Carry a hoist's electrics, 2 kg in all, so that they come out as one for service. Positions (x, z) in mm from the hoist's middle.

- Held by four M6 posts behind: (62.5, 78), (62.5, −42), (−48, −5), (8, 80). Their screws must stay reachable with everything fitted.
- M4 screws in front: breaker (−95, −97), (−95, −13); filter (−42, −97), (−42, −23); contactor (18, −97), (18, −23); supply (35, −3), (35, 107); servo drive (100, ±87); earth (60, −102), (−72, −108).
- Control board on M3 posts: x −120 and −8, z 12 and 104.
- The 750 W drive needs help to shed heat.
- Room: 300 × 300 mm, corners cut by 40.
- There is no access from behind for nuts.
- 120 a year.

Everything mounts from the front and the drive wants a heat spreader, so this is one flat plate of 6 mm aluminium 6061, laser-cut, then drilled and tapped. A folded steel tray would conduct heat poorly, and be too thin to thread.

At 6 mm, the twelve M4 threads are 1.5 diameters long and the four M3 threads two, so no nuts are needed behind.

The plate is 270 × 236 mm, which takes in every screw. Its corners are rounded by 30 mm and stay about 17 mm clear of the room's cut corners. The four holes for the posts are 6.6 mm and countersunk from the front. Their heads lie flush in the gaps between the units, where a key reaches them without taking anything off.

The model, in FreeCAD:

```python
"""Chassis. Carries the electrics, spreads the drive's heat, and comes out with them as one.

Drawn lying on its back, from the hoist's middle: the brief's z is y here, and the front is the face at z = 6."""

import FreeCAD as App
import Part
from FreeCAD import Vector

UP = Vector(0, 0, 1)
DOWN = Vector(0, 0, -1)
SIDES = (-1, 1)
CLEAR = {3: 3.4, 4: 4.5, 5: 5.5, 6: 6.6, 8: 9, 12: 13, 16: 17.5, 20: 22}  # ISO 273 clearance holes
ROPE_Z = 3070
HOIST_Z = 2992
DRUM_PITCH_D = 120
DRUM_Z = ROPE_Z - DRUM_PITCH_D / 2 - HOIST_Z
CHASSIS_T = 6
CHASSIS_SIZE = (270, 236)
POSTS = [(62.5, 60), (62.5, -60), (-48, -23), (8, 62)]  # from the drum's axis; no unit covers their screws
BREAKER, FILTER, CONTACTOR = (-95, -55, 36, 70, 70), (-42, -60, 45, 60, 35), (18, -60, 45, 60, 70)
SUPPLY = (35, 52, 35, 96, 100)
DRIVE = (100, 0, 55, 160, 150)
EAR_OUT = 7
EARTH_STUD = (60, -102)
SUPPLY_STUD = (-72, -108)
CONTROL_AT = (-64, 58)
CONTROL_HOLES = [(a * 56, b * 46) for a in SIDES for b in SIDES]


def rounded_box(width, height, radius, thickness):
    box = Part.makeBox(width, height, thickness, Vector(-width / 2, -height / 2, 0))
    corners = [e for e in box.Edges if e.BoundBox.ZLength > thickness / 2]
    return box.makeFillet(radius, corners)


def hole(point, way, diameter, depth):
    return Part.makeCylinder(diameter / 2, depth, point, way)


def holes(points, z, diameter, depth, way=UP):
    return [hole(Vector(x, y, z), way, diameter, depth) for x, y in points]


def countersink(point, way, size):
    """The seat of an ISO 10642 head, open 3 mm above it."""
    rim = 1.12 * size + 0.1
    return Part.makeCone(rim + 3, 0, rim + 3, point - way * 3, way)


def unit_screws(unit):
    return [(unit[0], unit[1] + side * (unit[3] / 2 + EAR_OUT)) for side in SIDES]


def about_drum(points):
    return [(x, DRUM_Z + z) for x, z in points]


def board_posts():
    return [(CONTROL_AT[0] + x, CONTROL_AT[1] + y) for x, y in CONTROL_HOLES]


part = rounded_box(*CHASSIS_SIZE, 30, CHASSIS_T)
for x, y in about_drum(POSTS):
    part = part.cut(hole(Vector(x, y, 0), UP, CLEAR[6], CHASSIS_T))
    part = part.cut(countersink(Vector(x, y, CHASSIS_T), DOWN, 6))
part = part.cut(holes([p for unit in (BREAKER, FILTER, CONTACTOR, SUPPLY, DRIVE) for p in unit_screws(unit)] + [EARTH_STUD, SUPPLY_STUD], 0, 4, CHASSIS_T))
part = part.cut(holes(board_posts(), 0, 3, CHASSIS_T))

result = part
Part.show(result)
```
